A moving bar pushes a coating head along a bed. The head rests on the bed by its own weight and is lifted off by hand several times a day. Design the upright pin by which the bar drives it.

Heights are from the bar's underside.
- Bar: 8 mm thick, with a through hole of 5.98 mm for the pin.
- Head: a tail from 9 to 16 mm, with a 6.2 mm hole. The hole's lower mouth is countersunk to 8.2 mm.
- The pin must find the hole when the head is set down up to 3 mm out of place, and must not jam if the head tilts as it is lifted.
- Side load: up to 150 N, along the travel.
- Solvent and slurry splash.
- Quantity: 60 a year, plus 60 of a variant for the second tail, 268 mm away across the travel. The variant must leave that distance free.

Finding the hole and not jamming both call for a short bearing length. The pin touches the tail only on a belt 6 mm in diameter, from 11.5 to 13 mm high. Above it the pin tapers to a 2 mm tip at 17.5 mm. Against the 8.2 mm countersink that catches an offset of (8.2 - 2) / 2 = 3.1 mm. Below the belt it is necked to 4.8 mm, so a tilted head doesn't bind on a long cylinder.

The lowest 8 mm are a plain 6 mm shank, pressed into the bar. A square lower edge would be 0.02 mm wider than the hole, and would start askew or shave the bar. So that edge has a 0.5 mm chamfer: the pin enters with a 5 mm end, and keeps 7.5 mm of grip. With 150 N at the belt, the neck sees 150 x 3.65 / 10.9 = 50 MPa. Hardened stainless steel, turned and ground, carries that easily and resists both wear and solvent.

The variant has the same outline but is relieved to a diamond from 10.5 mm upward. It still pushes along the travel, and gives way towards its partner.

The part in build123d (millimetres):

```python
"""Drive pin. Its point finds the head's tail from 3 aside; its neck lets the head tilt as it is lifted"""

from build123d import *

UP = (0, 0, 1)
RIGHT = (1, 0, 0)
BACK = (0, 1, 0)
SIDES = (-1, 1)
DOWEL_D = 6
DIAMOND_LAND = 1.5
PIN_NECK, PIN_BELT, PIN_TIP = 4.8, (11.5, 13), (2, 17.5)  # a drive pin bears only on its belt, and is pointed
BAR_T = 8
PIN_LEAD_IN = 0.5  # chamfer that starts the shank in the bar's tighter hole
CUT = Mode.SUBTRACT


def outline(corners):
    """A sketch through corners (u, v), or (u, v, radius) where they are rounded."""
    with BuildSketch(mode=Mode.PRIVATE) as sketch:
        Polygon(*[corner[:2] for corner in corners], align=None)
        for u, v, *radius in corners:
            if radius:
                fillet(sketch.vertices().sort_by_distance((u, v, 0))[0], radius[0])
    return sketch.sketch


def prism(axis, corners, start, end, mode=Mode.ADD):
    """Extrudes an outline along "X" (drawn in y, z), "Y" (in x, z) or "Z" (in x, y)."""
    plane, way = {"X": (Plane.YZ, RIGHT), "Y": (Plane.XZ, BACK), "Z": (Plane.XY, UP)}[axis]
    extrude(Pos(Vector(way) * start) * (plane * outline(corners)), end - start, dir=way, mode=mode)


def turned(profile, mode=Mode.ADD):
    """Revolves corners (diameter, z) about the z axis."""
    revolve(Plane.XZ * outline([(d / 2, *rest) for d, *rest in profile]), Axis.Z, mode=mode)


def diamond(start, end):
    """Relieves a pin toward its mate, so that it bears only across their line."""
    half = DOWEL_D / 2
    for side in SIDES:
        prism("Z", [(x, side * y) for x, y in ((-half, DIAMOND_LAND / 2), (0, 0.75 * half), (half, DIAMOND_LAND / 2), (half, DOWEL_D), (-half, DOWEL_D))], start, end, CUT)


relieved = False

(low, high), (tip, top) = PIN_BELT, PIN_TIP
with BuildPart() as pin:
    turned([(0, 0), (DOWEL_D - 2 * PIN_LEAD_IN, 0), (DOWEL_D, PIN_LEAD_IN), (DOWEL_D, BAR_T), (PIN_NECK, BAR_T + 0.6), (PIN_NECK, low - 1), (DOWEL_D, low), (DOWEL_D, high), (tip, top), (0, top)])
    if relieved:
        diamond(low - 1, top)

result = pin.part
```
